All supply to a welding robot, except what its wire feeder and torch need, enters through one panel on the back of its cast base. Origin at floor level of the base, on its centre line; x across, to the right as seen from inside the base, y up.

1. The base has a flat face at least 250 mm wide and 135 high, an opening from x = -92 to 92 and y = 26 to 116, and six M5 threads at x = -102, 0, 102 and y = 17, 125.
2. Outside: a main socket at (0, 54) with a body needing 82 x 35 mm and four M4 screws on 103 x 32; a signal socket at (74, 52) and an air union at (74, 92), both M20 with a 4 mm nut. For panel and nut the socket has 9 mm of thread, the union 12.
3. Inside: a battery pack at (-72, 71), two M4 screws 70 mm apart upright; a 64 x 28 mm circuit board at (-2, 98) on four 4.2 mm press-in standoffs, 56 x 20.
4. The panel itself must be earthed.
5. Dust and spatter; 3,000 a year.

The signal socket settles the thickness: 9 mm of thread less a 4 mm nut leaves 5 mm of panel. In steel, 5 mm also gives an M4 screw seven turns, so the main socket, the battery and the earth screw go into tapped holes and need no loose nuts inside the box.

I laser-cut it from S235. The outline is 224 × 126 mm, enough to lap the opening on every side and to take the six M5 screws in 5.5 mm holes. The two M20 fittings get 20.5 mm holes and the main socket an 82 × 35 mm window.

The standoff holes are reamed to size, because a laser-cut wall is too rough for a press fit. The earth thread sits at (46, 100), in the free space between board and air union. The plate is powder coated, so the seat of the earth lug has to be kept bare, and the M4 threads and the standoff holes plugged while it is coated. A serrated washer between lug and screw head helps to keep the joint tight.

The M4 holes and the standoffs are open right through the plate. To keep dust out, their screws go in with thread sealant, and the plate is set on the base in sealing compound.

The part in CadQuery (millimetres):

```python
"""Connector plate."""

import cadquery as cq


def grid_of(us, vs):
    return [(u, v) for u in us for v in vs]


def around(at, points):
    return [(at[0] + u, at[1] + v) for u, v in points]


CLEAR = {5: 5.5}
PLATE_HOLES = grid_of((-102, 0, 102), (17, 125))
CONNECTOR_T, MAIN_SOCKET, USER_SOCKET, AIR_INLET = 5, (0, 54), (74, 52), (74, 92)
MAIN_SCREWS, MAIN_WINDOW, PLATE_EARTH = grid_of((-51.5, 51.5), (-16, 16)), (82, 35), (46, 100)  # size 16B bulkhead housing: 103 x 32
BOARD_AT = (-2, 98)
BOARD_HOLES = grid_of((-28, 28), (-10, 10))
BATTERY_AT, BATTERY_SCREWS = (-72, 71), grid_of((0,), (-35, 35))

STANDOFFS = around(BOARD_AT, BOARD_HOLES)
SOCKET_THREADS = around(MAIN_SOCKET, MAIN_SCREWS) + around(BATTERY_AT, BATTERY_SCREWS) + [PLATE_EARTH]

window = (
    cq.Workplane("XY")
    .center(*MAIN_SOCKET)
    .rect(*MAIN_WINDOW)
    .extrude(CONNECTOR_T)
    .edges("|Z")
    .fillet(2)
)

result = (
    cq.Workplane("XY")
    .center(0, 71)
    .rect(224, 126)
    .extrude(CONNECTOR_T)
    .edges("|Z")
    .fillet(8)
    .cut(window)
    .faces(">Z")
    .workplane(origin=(0, 0, CONNECTOR_T))
    .pushPoints(PLATE_HOLES)
    .hole(CLEAR[5])
    .pushPoints([USER_SOCKET, AIR_INLET])
    .hole(20.5)
    .pushPoints(SOCKET_THREADS)
    .hole(4)
    .pushPoints(STANDOFFS)
    .hole(4.2)
)
```
